In a small wheel gear motor this compound gear turns loose on the output shaft, faster than the shaft itself (741 against 200 rpm). Heights z are along the shaft from the case's parting plane.

- Shaft: acetal, tapering from 5.75 mm at z 5.1 to 5.59 mm at z −4.2.
- Thrust faces: a boss 7.4 mm across at z −4.3, and a shoulder at z 5.15. Ribs round the boss form a cup 7.8 mm wide.
- Driver: acetal, 9 teeth, module 0.5, 20°, shift +0.4, axis 11.25 mm away, z −3.2 to 3.0. Reduction 4. Below z −1.7 a 14.4 mm disc turns on the same axis.
- Driven wheel: acetal, 25 teeth, shift +0.55, same axis as the driver, z 3.05 to 4.95. Reduction 1.39.
- Jam torque 0.07 N m.
- The case leaves 10 mm of radius; 2,000,000 a year.

Both gears that this one meshes with are acetal, and so is the shaft it turns on, so I make it of PA6: unlike plastics wear better on each other. It is injection moulded in one piece.

The wheel has 36 teeth and is 18.75 mm across, inside the 10 mm radius. At 0.07 N m its teeth carry about 8 N, on a face 2.1 mm wide. It sits from z −0.6 to 1.5, between the disc below and the driven wheel above.

The pinion has 18 teeth because it surrounds a thick shaft. That leaves a 1.19 mm rim over the bore; two teeth fewer would take 0.5 mm from it. Both rows have full round roots.

A 7.4 mm hub reaches down to the boss and fits the cup of ribs. The bore follows the shaft's taper with 0.12 mm play. A notch 0.5 mm deep in the hub's end takes the gate, so that most of its stub stays below the thrust face.

The part in build123d (millimetres):

```python
"""Second gear."""

from math import acos, cos, degrees, pi, radians, tan
from build123d import *

ROOT_R = 0.4
DRAFT = 1
JOURNAL_DRAFT = 0.5
LEAD_IN = 0.3
MODULE, PRESSURE_ANGLE, BACKLASH = 0.5, 20, 0.08
B_WHEEL = (36, -0.4, 1.15, 1.15, 0.59)
B_PINION = (18, 0.6, 1, 1.35, 0.39)
RUNNING_PLAY = 0.12
THRUST_GAP = 0.05  # between two faces of a stack as drawn
SHAFT_BOSS_Z = -4.3
B_HUB_D = 7.4
B_Z = (SHAFT_BOSS_Z + 2 * THRUST_GAP, -0.6, 1.5, 5.1)  # hub end, wheel faces, pinion end
GATE_POCKET_W, GATE_POCKET_DEPTH = 2.4, 0.5
SHAFT_D = 5.4
FLAT_L = 7.9
SHAFT_L = 37.5
UP = (Align.CENTER, Align.CENTER, Align.MIN)


def polar(radius, angle):
    return Vector(radius, 0).rotate(Axis.Z, angle)


def post(d, z0, z1, draft=DRAFT):
    """A boss or core pin, d across at z0, that narrows toward z1."""
    length = abs(z1 - z0)
    root = Plane(origin=(0, 0, z0), x_dir=(1, 0, 0), z_dir=(0, 0, z1 - z0))
    if not draft:
        return Solid.make_cylinder(d / 2, length, root)
    return Solid.make_cone(d / 2, d / 2 - length * tan(radians(draft)), length, root)


def boss(d, top, root):
    """A drafted boss, d across at its top, that blends into the face at root."""
    way = 1 if top > root else -1
    foot = d / 2 + abs(top - root) * tan(radians(DRAFT))
    with BuildPart() as stem:
        with BuildSketch(Plane.XZ) as section:
            Polygon((0, top), (d / 2, top), (foot, root), (foot + 2 * ROOT_R, root), (foot + 2 * ROOT_R, root - way * ROOT_R / 2), (0, root - way * ROOT_R / 2), align=None)
            fillet(section.vertices().sort_by_distance((foot, root, 0))[0], ROOT_R)
        revolve(axis=Axis.Z)
    return stem.part


def lead_in(d, z, way):
    """The chamfer at the mouth of a bore that runs from z up (way 1) or down (-1)."""
    return post(d + 2 * LEAD_IN, z, z + way * 1.5 * LEAD_IN, 45)


def shaft_d(from_tip):
    """The output shaft's diameter, which grows with its draft from each tip inward."""
    return SHAFT_D + 2 * (from_tip - FLAT_L / 2) * tan(radians(JOURNAL_DRAFT))


def journal_bore(z0, z1):
    """A running bore for the output shaft; z0 is its wide end, which has the lead-in."""
    way = 1 if z1 > z0 else -1
    d = shaft_d(abs(way * SHAFT_L / 2 - z0)) + RUNNING_PLAY
    with BuildPart() as bore:
        add(post(d, z0, z1, JOURNAL_DRAFT))
        add(lead_in(d, z0, way))
    return bore.part


def teeth(gear):
    """Outline of an involute spur gear with rounded roots; the first tooth points along X."""
    count, shift, addendum, dedendum, root_arc = gear
    alpha = radians(PRESSURE_ANGLE)
    pitch_r = MODULE * count / 2
    base_r = pitch_r * cos(alpha)
    tip_r = pitch_r + MODULE * (addendum + shift)
    root_r = pitch_r + MODULE * (shift - dedendum)
    foot_r = root_r + MODULE * root_arc
    thickness = MODULE * (pi / 2 + 2 * shift * tan(alpha)) - BACKLASH / 2

    def half_angle(r):
        roll = acos(min(base_r / r, 1))
        return degrees(thickness / (2 * pitch_r) + tan(alpha) - alpha - tan(roll) + roll)

    radii = [foot_r + (tip_r - foot_r) * k / 6 for k in range(7)]
    step = 360 / count
    with BuildLine() as tooth:
        Spline([polar(r, -half_angle(r)) for r in radii])
        ThreePointArc(polar(tip_r, -half_angle(tip_r)), polar(tip_r, 0), polar(tip_r, half_angle(tip_r)))
        Spline([polar(r, half_angle(r)) for r in reversed(radii)])
        ThreePointArc(polar(foot_r, half_angle(foot_r)), polar(root_r, step / 2), polar(foot_r, step - half_angle(foot_r)))
    with BuildSketch() as outline:
        make_face([edge.rotate(Axis.Z, k * step) for k in range(count) for edge in tooth.edges()])
    return outline.sketch


def toothed(gear, z0, z1):
    with BuildPart() as wheel:
        extrude(teeth(gear).moved(Pos(0, 0, z0)), amount=z1 - z0, dir=(0, 0, 1))
    return wheel.part


def pinion_teeth(gear, z0, z1):
    """A pinion whose tips are chamfered at z1, the end that slides into mesh."""
    count, shift, addendum, *_ = gear
    end_d = MODULE * (count + 2 * (shift + addendum)) - 2 * LEAD_IN
    with BuildPart() as pinion:
        add(toothed(gear, z0, z1))
        add(post(end_d, z1, z0, -45), mode=Mode.INTERSECT)
    return pinion.part


with BuildPart() as gear:
    add(toothed(B_WHEEL, B_Z[1], B_Z[2]))
    add(pinion_teeth(B_PINION, B_Z[2], B_Z[3]))
    add(boss(B_HUB_D, B_Z[0], B_Z[1]))
    add(journal_bore(B_Z[3], B_Z[0]), mode=Mode.SUBTRACT)
    # Pocket for the gate; what is left of its stub above the thrust face comes off the end play
    with Locations((B_HUB_D / 2, 0, B_Z[0])):
        Box(B_HUB_D / 2, GATE_POCKET_W, GATE_POCKET_DEPTH, align=UP, mode=Mode.SUBTRACT)

result = gear.part
```
